This part joins the output of a strain wave reducer to a robot's arm and runs in the shoulder bearing. We build 50 a year.

Zero is the bearing's face on the reducer side; the arm is on the positive side. The crossed roller bearing is 50 x 66 x 8 mm, so its inner ring spans 0 to 8. The reducer's cup ends at -0.2 in a boss, 31.96 mm in diameter and 2.3 mm high, with eight clearance holes for M5 on a 24 mm circle, screwed from its inside. Round it the housing's bore is 59 mm, from -2 to 0.

The arm's foot bears on the inner ring at +8. It has a 50.04 mm recess, 2 mm deep, eight M4 clearance holes and two 5 mm dowel holes, all on a 41 mm circle. A 10 mm cable tube is bonded in along the axis.

Torque is 52 N m, with peaks of 90. The arm's bending load goes into the bearing. The space is sealed.

The hub should clamp the bearing's inner ring as well as pass the torque, so one set of screws does both. A 55 mm collar lies behind the ring, and the 50 mm body runs through it and ends at 9.8 mm, 0.2 mm short of the bottom of the foot's recess. When the M4 screws are tightened, the foot therefore presses on the ring and not on the hub.

On the reducer side, a 32 mm recess, 1.3 mm deep, centres the cup's boss. The M5 and M4 threads go right through, which gives the M5 screws 9 mm of thread.

Two dowels take the peaks at the foot: 90 N m / 41 mm = 2.2 kN each, or 73 MPa on 5 x 6 mm. Together with the many threads in a short part, that speaks for 7075. The hub is turned in two chuckings: bore, recess and bearing seat all in the first, so that they run true, with a tool that reaches behind the collar for the seat, and the arm's end in the second. It is then tapped and anodised.

The part in FreeCAD (millimetres):

```python
"""Shoulder hub. The brief's zero, the bearing's face on the reducer side, lies at z = 39 here; +z points to the arm."""

import math
import FreeCAD as App
import Part
from FreeCAD import Vector

LEAD_IN = 0.5
PRESS = 0.02
SPLINE_SEAT = 17.5
CUP_DEPTH = 21.3
CUP_PCD = 24
BARREL_END = 47
FOOT_PCD = 41
LINER_D = 10
FOOT_FLOOR = 58
Z = Vector(0, 0, 1)


def polar(radius, degrees):
    return radius * math.cos(math.radians(degrees)), radius * math.sin(math.radians(degrees))


def ring_of(diameter, count, start=0):
    return [polar(diameter / 2, start + 360 * k / count) for k in range(count)]


def seats(way, points):
    """Where screws bear: one place for each point, its z toward the head."""
    return [App.Placement(Vector(*point), App.Rotation(Z, way)) for point in points]


def level(z, points, way=1):
    return seats(Z * way, [(x, y, z) for x, y in points])


def under(places, depth):
    return [place * App.Placement(Vector(0, 0, -depth), App.Rotation()) for place in places]


CUP_SCREWS = level(SPLINE_SEAT + CUP_DEPTH - 3, ring_of(CUP_PCD, 8), -1)
FOOT_SCREWS = level(FOOT_FLOOR, ring_of(FOOT_PCD, 8, 22.5))
FOOT_DOWELS = level(BARREL_END + 1.8, ring_of(FOOT_PCD, 2))


def drilled(shape, places, d, depth):
    drill = Part.makeCylinder(d / 2, depth, Vector(0, 0, -depth))
    return shape.cut([drill.transformed(place.toMatrix()) for place in places])


def turned(*points):
    """Revolves a half section of (diameter, z) corners."""
    corners = [Vector(d / 2, 0, z) for d, z in points]
    return Part.Face(Part.makePolygon(corners + corners[:1])).revolve(Vector(0, 0, 0), Z, 360)


cup, seat, end = SPLINE_SEAT + CUP_DEPTH, BARREL_END - 8, BARREL_END + 1.8
hub = turned((LINER_D + 0.03, cup), (32, cup), (32, cup - 1.3), (55, cup - 1.3), (55, seat), (50, seat), (50, end - LEAD_IN), (49, end), (LINER_D + 0.03, end))
hub = drilled(hub, under(CUP_SCREWS, 3), 5, end - cup)  # M5
hub = drilled(hub, under(FOOT_SCREWS, FOOT_FLOOR - end), 4, 12)  # M4
hub = drilled(hub, FOOT_DOWELS, 5 - PRESS, 6)

result = hub
Part.show(result)
```
